An analyser's left door is moulded in PC-ABS. At its lower free corner, below the window, we want a separate grip plate where the hand takes hold. The user should find it by touch and not put fingers on the window.

The door has a recess for it, 3 mm deep. Measured at the front from the door's free edge and lower edge, the recess runs 112.6 mm across to a step and 53.6 mm up to the window. It is open at both door edges; along the foot of the step its floor has a 0.8 mm radius. The recess floor is solid throughout, so nothing can be fastened from behind.

Door face and recess floor are bowed about a vertical axis. The face has a radius of 5200 mm, and its foremost line lies 43 mm beyond the free edge. The window is flush with the face. Under the door's lower edge the front panel has a finger recess, about 30 mm high and 16 mm back from the door's face, so the fingers reach behind the door while the thumb lies on the plate.

Opening the door takes about 15 N, at most 20 N. The plate is handled daily and wiped clean. One per machine, 500 machines a year.

The plate fills the recess and stands 1 mm proud of door and window, so a hand feels where it begins. With the 3 mm recess that makes it 4 mm thick throughout, and an even wall moulds without sink marks.

It is injection moulded in PC-ABS V0, the door's own family of material, so the two expand alike and the bond isn't strained by warmth. Bonding suits it, because the solid recess floor allows no screws from behind. The joint is large for its load: 20 N over about 112 x 53 mm is 0.003 MPa.

Front and back both follow the door's bow, which keeps the glue gap even. Level with the door's face the plate measures about 111.6 x 52.6 mm, leaving roughly 1 mm in each direction for fitting. Across, that gap belongs at the step, where it keeps the plate's square back edge off the 0.8 mm radius, so the plate is bonded in line with the door's free edge. The edges have 1° of draft toward the front for release from the mould.

The edges round the front face have a 0.5 mm radius and the plate's four corners 1 mm. They stand proud under the hand and the cloth, and sharp ones would scrape the one and catch the other. Half of the 1 mm step stays upright, so the plate can still be felt.

The part in build123d (millimetres):

```python
"""Left grip, drawn in its place on the cabinet.

The origin is on the bench, under the middle of the cabinet's width and 152 mm behind the foremost line of the door's face.
x runs to the back, y to the user's left, z up. At the front, the door's free edge is at y = 43.1 and its lower edge at z = 236.9.
"""

from functools import cache
from math import atan2, cos, dist, pi, tan
from build123d import *

X, Y, Z = Vector(1, 0, 0), Vector(0, 1, 0), Vector(0, 0, 1)
CUT = Mode.SUBTRACT
KEEP = Mode.INTERSECT
SIDES = LEFT, RIGHT = 1, -1
PANE = 3
DRAFT = 1
NOSE, FACE, BOW, BLEND = -152, -54, 5200, 8
NOSE_Z = 338
LEDGE_Z = 366
SEAM_Z = 238
SPLIT = 41
WINDOW = {LEFT: (154, 641), RIGHT: (-287, 412)}  # outer edge and top
GRIP_Z = 290
GRIP_EDGE, GRIP_CORNER = 0.5, 1  # radii, as the plate stands proud under the hand and the cloth


def outline(points, grow=0):
    """A closed sketch; a third number rounds that corner."""
    with BuildSketch() as sketch:
        Polygon(*[p[:2] for p in points], align=None)
        for radius in {r for p in points for r in p[2:] if r}:
            fillet([v for v in sketch.vertices() for p in points if p[2:] == (radius,) and dist(p[:2], (v.X, v.Y)) < 1e-4], radius)
        if grow:
            offset(amount=grow, kind=Kind.INTERSECTION)
    return sketch.face()


def rect(us, vs, radius=0):
    (u0, u1), (v0, v1) = sorted(us), sorted(vs)
    return [(u0, v0, radius), (u1, v0, radius), (u1, v1, radius), (u0, v1, radius)]


def prism(axis, points, start, end, mode=Mode.ADD, taper=0, grow=0, radii=(0, 0)):
    """Extrudes an outline along x (y, z), y (x, z) or z (x, y); it narrows by the taper on the way, and the radii round its start and its end."""
    plane, way = {"x": (Plane.YZ, X), "y": (Plane.XZ, Y), "z": (Plane.XY, Z)}[axis]
    way, face = way * (1 if end > start else -1), Pos(way * start) * (plane * outline(points, grow))
    body = Solid.extrude(face, way * abs(end - start))
    if taper:
        body = body.draft(body.faces().sort_by(Axis((0, 0, 0), way))[1:-1], Plane(face.center(), z_dir=way), taper)
    for k, radius in zip((0, -1), radii):
        if radius:
            body = body.fillet(radius, body.faces().sort_by(Axis((0, 0, 0), way))[k].edges())
    add(body, mode=mode)


@cache
def front(inset):
    """All that lies deeper than the inset behind the bowed, stepped front."""
    half, axis = pi / 4 - atan2(LEDGE_Z - NOSE_Z, FACE - NOSE) / 2, Axis((NOSE + BOW, 0, 0), Z)
    nose, ledge = (Vector(x + inset, z - inset * tan(half)) for x, z in ((NOSE, NOSE_Z), (FACE, LEDGE_Z)))
    slope, low, high = (ledge - nose).normalized(), max(BLEND - inset, 1) * tan(half), (BLEND + inset) * tan(half)
    with BuildPart() as p:
        with BuildSketch(Plane(Pos(axis.position) * Rot(0, 0, -5) * Pos(-axis.position) * Plane.XZ.location)):
            with BuildLine():
                lower = Bezier(nose - Y * low, nose, nose + slope * low, weights=[1, cos(half), 1])
                upper = Bezier(ledge - slope * high, ledge, ledge + Y * high, weights=[1, cos(half), 1])
                Line(lower @ 1, upper @ 0)
                Polyline(upper @ 1, (ledge.X, 900), (60, 900), (60, 0), (nose.X, 0), lower @ 0)
            make_face()
        revolve(axis=axis, revolution_arc=10)
    return p.part


s = LEFT

with BuildPart() as p:
    prism("x", rect((SPLIT + s * 2, WINDOW[s][0] + s), (SEAM_Z - 1, GRIP_Z)), NOSE + 12, NOSE - 5, taper=DRAFT)
    fillet(p.edges().group_by(Axis.X)[1], GRIP_CORNER)
    add(front(PANE), mode=CUT)
    add(front(-1), mode=KEEP)
    fillet(p.faces().sort_by(Axis.X)[0].edges(), GRIP_EDGE)  # round the front face; the back stays square

result = p.part
```
